Please design the stiff core of a soft silicone tail fin. It carries the drive's torque from the hub into the rubber.

Datum: the shaft's axis, x aft, heights from the fin's middle line. The hub has an upright slot 1.6 mm wide from x 18 to its end at x 30, and is 39 mm high. Two M3 screws cross the slot at x 24.5, 11 mm above and below the line. From x 30 the rubber takes over: 39 mm high and 9 mm thick there, thinning to 5.5 mm at x 70, with its tip at x 115. The rear 45 mm or so of the fin must stay flexible.

In a jam the drive gives 1.7 N m, which is 15 N at the tip. The silicone won't stick reliably to metal, so it needs something to hold on to. Chlorinated water; 150 a year.

Flat stainless sheet, 1.52 mm, fits the 1.6 mm slot with 0.08 mm to spare. It is laser-cut, tumbled and passivated, and needs no bend. 304 can pit where pool water creeps under the rubber, so fins should be rinsed and checked.

The plate runs from x 18.3 to 62, which leaves 53 mm of fin free to flex. It is 32 mm high in the hub and narrows to 28 mm. Two 3.2 mm holes take the hub's screws. Four 6 mm holes behind the hub let the silicone flow through and key itself.

Those holes make the weakest section, at x 39. There 15 N x 76 mm is about 1,100 N mm, on 7.4 mm³: 150 MPa, below the 205 or so at which 304 yields. The rear corners are rounded to 6 mm so that they don't cut the rubber as it bends.

The model, in OpenSCAD:

```openscad
// Fin plate. The fin's steel core, flat in x and y.

$fn = 96;

FIN_PLATE_T = 1.52;
KIT_HOLE = 3.2;
HUB_SLOT = 18;
FIN_ROOT = 30;
FIN_SCREW_Y = 24.5;
FIN_SCREW_SPAN = 22;
FIN_PLATE_END = 62;
FIN_PLATE_H = 14;
FIN_KEY_D = 6;

CORNER_R = 6;

module outline() {
    root_x = FIN_ROOT + 3;
    root_h = FIN_PLATE_H + 2;
    taper = atan((root_h - FIN_PLATE_H) / (FIN_PLATE_END - root_x));
    // centre of the corner arc, tangent to the end and the tapered edge
    corner_y = FIN_PLATE_H + CORNER_R * tan(taper) - CORNER_R / cos(taper);

    hull() {
        translate([HUB_SLOT + 0.3, -root_h])
            square([root_x - HUB_SLOT - 0.3, 2 * root_h]);
        for (s = [-1, 1])
            translate([FIN_PLATE_END - CORNER_R, s * corner_y])
                circle(r = CORNER_R);
    }
}

linear_extrude(height = FIN_PLATE_T)
    difference() {
        outline();
        for (s = [-1, 1])
            translate([FIN_SCREW_Y, s * FIN_SCREW_SPAN / 2])
                circle(d = KIT_HOLE);
        // the rubber keys through these
        for (x = [-7, 7], y = [-7, 7])
            translate([(FIN_ROOT + FIN_PLATE_END) / 2 + x, y])
                circle(d = FIN_KEY_D);
    }
```
